The hollow beam under a woodworking machine's sliding table needs a wall near its left end, which keeps the section square and carries the operator's button panel. Measured from the beam's front face and underside, the side webs' inner faces lie at 8 and 202 mm, the floor's top at 10 mm and the bed's underside at 166 mm; the panel is 186 x 116 mm with 5.5 mm holes on a 174 x 96 mm rectangle, centred 105 mm back and 71 mm up, and its switch bodies reach 65 mm to each side of that centre, 45 mm above and below it and 50 mm into the beam. A palm may strike the emergency stop with 300 N, the panel must come off from outside for wiring, and 150 are needed a year.

The wall has to be stiff in its own plane and still let the switches through, so I make it a plate with a window. It is S235, 10 mm thick, laser cut to 194 x 156 mm to fill the space between webs, floor and bed, and welded to the webs.

The window is 150 x 98 mm with 5 mm corners. It clears the switch bodies by 10 mm at the sides and 4 mm above and below, and leaves a solid band 46 mm high under the bed.

Nobody can hold a nut inside the beam, so the four panel holes are tapped M5 right through; 10 mm gives two diameters of thread. They sit beside the window, 12 mm from its edge. A blow on the emergency stop presses the panel onto the plate and doesn't load the screws. The plate is stress relieved with the beam and painted after welding.

CAD program (CadQuery, mm):

```python
"""Left beam end."""

import cadquery as cq

WALL = 8
BEAM_D = 210
BEAM_H = 188
BED_T = 22
BEAM_PLATE = 10
PANEL = (186, 116)
PANEL_Z = 71
PANEL_HOLES = (174, 96)


def diaphragm():
    return (
        cq.Workplane("XY", origin=(0, BEAM_D / 2, BEAM_PLATE))
        .box(BEAM_PLATE, BEAM_D - 2 * WALL, BEAM_H - BED_T - BEAM_PLATE, centered=(True, True, False))
    )


panel_plane = cq.Workplane("YZ", origin=(-BEAM_PLATE / 2, BEAM_D / 2, PANEL_Z))

window = (
    panel_plane
    .rect(PANEL[0] - 36, PANEL[1] - 18)
    .extrude(BEAM_PLATE)
    .edges("|X")
    .fillet(5)
)

holes = (
    panel_plane
    .rarray(PANEL_HOLES[0], PANEL_HOLES[1], 2, 2)
    .circle(5 / 2)
    .extrude(BEAM_PLATE)
)

result = diaphragm().cut(window).cut(holes)
```
